- Presses two copper contact jaws onto a fuse blade carrying 160 A. About 60 N is wanted on each side, for life, while the copper softens with heat.
- Datum: x from the blade's middle plane, y from the fuse link's middle, z from the switch's mounting plane; mm.
- The jaws run from y 30.75 to 42.75. Their outer faces lean in from x ±13.1 at z 12 to ±6.6 at z 29. The blade, 6 thick, opens them from 4.8 and reaches y 39.25.
- The contact's foot is 18.4 wide and lies over the room's floor at z 2.5; its height can suit the spring.
- Room: 30.7 wide at z 7.5. Up to y 34.9, plastic forks stand from x ±13.9 outward.
- It must go on before the contact is installed.
- 120,000 a year.

The force must not depend on copper that relaxes, so a separate U of hard stainless strip does the pressing. At 120,000 a year it is blanked and formed on a multi-slide.

Its floor lies under the contact's foot and its legs stand outside the jaws, so it slides on from the end. The strip is 1 mm thick. Bends have a 4 mm inside radius, since hard strip cracks in tight ones.

The forks block the room beside the blade. The legs therefore rise behind them, from y 35.1 to 48.1, and lean forward above z 12 to tips at y 31.5 to 38.5, which press where the blade is gripped. The 13 mm root carries the bending; the tip needs only 7 mm.

Across its bends the spring measures about 28.6 mm free and about 30 mm on the jaws, inside the 30.7 mm room. Formed to the shape in which it sits, it would be spread only about 0.65 mm a side by the blade and press with under 20 N, not 60 N. Each leg is therefore bent about 12° further in at the foot, which puts its tip 5 mm closer and gives the preload; the tool is trimmed to the measured force. The legs are held apart while the spring slides on. Stress in the bends is estimated at 1030 MPa, to be confirmed by test.

The part in CadQuery (millimetres):

```python
"""Jaw spring, drawn free. On the jaws, with no blade in, each tip stands about 5 mm further out."""

from math import atan2, cos, radians, sin, tan
import cadquery as cq

POLE = 33
FLOOR = 2.5
BLADE_Z = 27
JAW_GAP = 4.8
WAIST_Z = BLADE_Z + 6.5
FOOT_BEND = 100
SHIN = 7
COPPER_T = 2.5
COPPER_R = 2
NECK_W = 18.4
SPRING_T = 1
SPRING_R = 4
SPRING_TIP_Z = 29
SPRING_ROOT, SPRING_TIP, SPRING_KNEE_Z = (35.1, 48.1), (31.5, 38.5), 12
JAW_Z, WAIST_X = FLOOR + SPRING_T + COPPER_T / 2, (JAW_GAP + COPPER_T) / 2 - 0.1
FOOT_X = NECK_W / 2 + (COPPER_R + COPPER_T / 2) * tan(radians(FOOT_BEND / 2))
KNEE_X, KNEE_Z = FOOT_X + SHIN * cos(radians(FOOT_BEND)), JAW_Z + SHIN * sin(radians(FOOT_BEND))
LEAN = atan2(KNEE_X - WAIST_X, WAIST_Z - KNEE_Z)
SEATED = [(FOOT_X + 2.3, FLOOR + SPRING_T / 2), (KNEE_X + 2, SPRING_KNEE_Z),
          (KNEE_X - (SPRING_TIP_Z - KNEE_Z) * tan(LEAN) + (COPPER_T + SPRING_T) / 2 / cos(LEAN) - 0.15, SPRING_TIP_Z)]
PRELOAD = [(0.5, 0), (-1.5, 0), (-5, -1.8)]  # from each seated corner to the free one: the leg turns in about 12 degrees at the foot
SPRING = [(x + dx, z + dz) for (x, z), (dx, dz) in zip(SEATED, PRELOAD)]


def beside(line, distance):
    """The corners of a line moved to its left by the distance."""
    points = [cq.Vector(x, y) for x, y in line]
    normals = [cq.Vector(p.y - q.y, q.x - p.x).normalized() for p, q in zip(points, points[1:])]
    moved = [p + (m + n) * (distance / (1 + m.dot(n)))
             for p, m, n in zip(points, normals[:1] + normals, normals + normals[-1:])]
    return [(p.x, p.y) for p in moved]


def strip(line, thickness, radius, start, end):
    """Sheet bent along its middle line, which turns left at every bend."""
    inside, outside = beside(line, thickness / 2), beside(line, -thickness / 2)
    sheet = (
        cq.Workplane("XZ", origin=(0, end, 0))
        .polyline(inside + outside[::-1])
        .close()
        .extrude(end - start)
    )
    for side, bend in ((inside, radius), (outside, radius + thickness)):
        for x, z in side[1:-1]:
            corner = cq.selectors.NearestToPointSelector((x, (start + end) / 2, z))
            sheet = sheet.edges(corner).fillet(bend)
    return sheet


def mirrored(half):
    return [(-x, y) for x, y in half[::-1]] + half


(a, b), (c, d), top = SPRING_ROOT, SPRING_TIP, SPRING[-1][1]
outline = (
    cq.Workplane("YZ")
    .polyline([(a, 0), (b, 0), (b, SPRING_KNEE_Z), (d, top), (d, top + 1), (c, top + 1), (c, top), (a, SPRING_KNEE_Z)])
    .close()
    .extrude(POLE, both=True)
)
spring = strip(mirrored(SPRING), SPRING_T, SPRING_R, c, b).intersect(outline)

result = spring
```
